On each leg of a driverless reach truck, a scanner's 6 mm lead lies on top of a steel rail, where a badly placed pallet can come down on it. This part protects the lead.

Datum: x inward from the leg's upright wall, z up from the rail's top, y forward from the truck's rear datum.

- The rail's top is 55 wide. The wall beside it is 40 high and ends at y 1,540.
- The lead's centre runs at x 8, z 8, and turns off the rail at y 892.
- On the right leg the lead enters through the wall at y 1,510; on the left it comes in over the rail's outer edge at y 1,774.
- A centred 800 mm pallet's edge passes at x 25 and must not touch.
- Load: half a 1,500 kg pallet, 7.4 kN, on as little as 100 mm of length.
- The frame is a weldment, painted afterwards. 600 a year.

A 20 × 20 × 4 steel angle, sawn 900 long, does the whole job without a bend or a hole. One leg stands on the rail 16 to 20 mm from the wall; the other lies on top and reaches back to the wall. Between them is a 16 × 16 mm passage for the 6 mm lead.

A stray pallet meets the inner edge first, directly over the standing leg. On 100 mm of length the load presses it with 7,400 / (4 × 100) = 18.5 MPa, so mild steel S235 is ample, and it welds readily to the rail.

The 20 mm width leaves 5 mm to a centred 800 mm pallet. The length covers y 900 to 1,800, past both places where a lead comes in. The section has no handed features, so the same piece turned round serves the other leg.

The model, in CadQuery:

```python
"""Lead duct. Stands on the rail and leans on the leg's wall, so a pallet lands on it and not on the lead.
Drawn upside down: z runs down from its top, x from its inner face toward the wall, and y = 0 is the middle of its length, at 1,350 on the truck."""

import cadquery as cq

DUCT_S, DUCT_T, DUCT_Y0, DUCT_Y1 = 20, 4, 900, 1800  # an angle on each rail keeps pallets off the scanners' leads

s, t, half = DUCT_S, DUCT_T, (DUCT_Y1 - DUCT_Y0) / 2
duct = (
    cq.Workplane("XZ")
    .polyline([(0, 0), (s, 0), (s, t), (t, t), (t, s), (0, s)])
    .close()
    .extrude(half, both=True)
)

result = duct
```
